A lifting robot raises its deck on four screws beside four guide posts. One pad at each end of the welded chassis holds two of each, square and in position. 300 a year.

Datum: middle of the pad's top face; x along the robot, y across.
- Screw bearing blocks: 62 mm bodies at y = ±185, each with four M8 screws on a 78 mm circle, at 45 degrees.
- Guide housings: 46 mm spigots at y = ±98, each with four M6 screws on a 60 mm circle, at 45 degrees.
- Switch bracket: two M6 screws at x = 29, y = ±20.
- Supports: six M8-tapped lugs, tops 13 mm below the datum, at (-43.8, ±125), (-43.8, ±231) and (43.8, ±125). Welding leaves them slightly out of level.
- Room between chassis webs: 113.6 x 493.6 mm.
- Each screw presses down with up to 4.0 kN.

Screws and posts run parallel only if their seats share one true face, which welded lugs cannot give. So the pad is a separate machined plate that can be shimmed level on the lugs.

It is laser-cut from 12.7 mm S235. Then 0.7 mm is faced off the top, and the two 62 mm and two 46 mm seats are bored in the same set-up. That squares all four units and fixes their spacing together. The 12 mm left leaves 1 mm for shims.

Across the bores, 274 mm of metal remains. Two screws at 4.0 kN, over supports 87.6 mm apart, give 175 N m and about 27 MPa averaged over that section. Beside a screw's bore it is more, because one corner there has no lug. A strip from the lug at (-43.8, 231) to the one at (43.8, 125), 137.5 mm apart, would alone carry 138 N m on 75 mm of metal. That is about 76 MPa, a third of S235's yield, so strength is ample.

That strip would sag about 0.1 mm. If all of it tipped the pad about the third lug, 74 mm from the screw, the screw's top, 206 mm above the pad, would lean 0.3 mm. Its nut can shift 1.5 mm under the deck, so the pad is stiff enough too.

The outline is 110 x 490 mm with 8 mm corner chamfers, 1.8 mm clear of the webs all round. The six mounting holes are 9 mm, so the pad can be shifted before it is tightened. Zinc plating protects it.

The model, in FreeCAD:

```python
"""Lift pad. Bolted on shims between the bulkheads. Its faced top squares two bearing blocks and two guides, and its bores locate them. Here z = 0 is the underside; the brief's datum, the top face, is at z = 12"""

import math
import FreeCAD as App
import Part
from FreeCAD import Vector

WEB = 6.35
PAD = 12.7
CLEAR = {3: 3.4, 4: 4.5, 5: 5.5, 6: 6.6, 8: 9, 10: 11}
BOTH = (1, -1)
BULKHEAD_XS = (305, 425)
SCREW_X, SCREW_Y, GUIDE_Y = 365, 185, 98
LIFT_PAD, FACING = (110, 490), 0.7
PAD_LUG = 26
LUG_X = (BULKHEAD_XS[1] - BULKHEAD_XS[0] - WEB - PAD_LUG) / 2
PAD_BOLTS = [(x, s * y) for x, y in ((-LUG_X, 125), (-LUG_X, 231), (LUG_X, 125)) for s in BOTH]
BLOCK_D = 62
BLOCK_PCD = 78
GUIDE_D = 46
GUIDE_PCD = 60
SWITCH_BRACKET = (60, 150, 36)
SWITCH_X = 370


def sin(degrees):
    return math.sin(math.radians(degrees))


def cos(degrees):
    return math.cos(math.radians(degrees))


def around(pcd, angles):
    return [(pcd / 2 * cos(a), pcd / 2 * sin(a)) for a in angles]


DIAGONALS = range(45, 360, 90)
thick = PAD - FACING


def hole(x, y, diameter):
    return Part.makeCylinder(diameter / 2, thick + 2, Vector(x, y, -1))


x, y, c = LIFT_PAD[0] / 2, LIFT_PAD[1] / 2, 8
outline = Part.makePolygon([Vector(*p) for p in (
    (x, c - y), (x, y - c), (x - c, y), (c - x, y),
    (-x, y - c), (-x, c - y), (c - x, -y), (x - c, -y), (x, c - y),
)])
pad = Part.Face(outline).extrude(Vector(0, 0, thick))

holes = []
for s in BOTH:
    holes.append(hole(0, s * SCREW_Y, BLOCK_D))
    holes += [hole(x, s * SCREW_Y + y, 8) for x, y in around(BLOCK_PCD, DIAGONALS)]
for s in BOTH:
    holes.append(hole(0, s * GUIDE_Y, GUIDE_D))
    holes += [hole(x, s * GUIDE_Y + y, 6) for x, y in around(GUIDE_PCD, DIAGONALS)]
for s in BOTH:
    holes.append(hole(SWITCH_X - SCREW_X + SWITCH_BRACKET[2] - 12, s * SWITCH_BRACKET[0] / 3, 6))
holes += [hole(x, y, CLEAR[8]) for x, y in PAD_BOLTS]

result = pad.cut(holes)
Part.show(result)
```
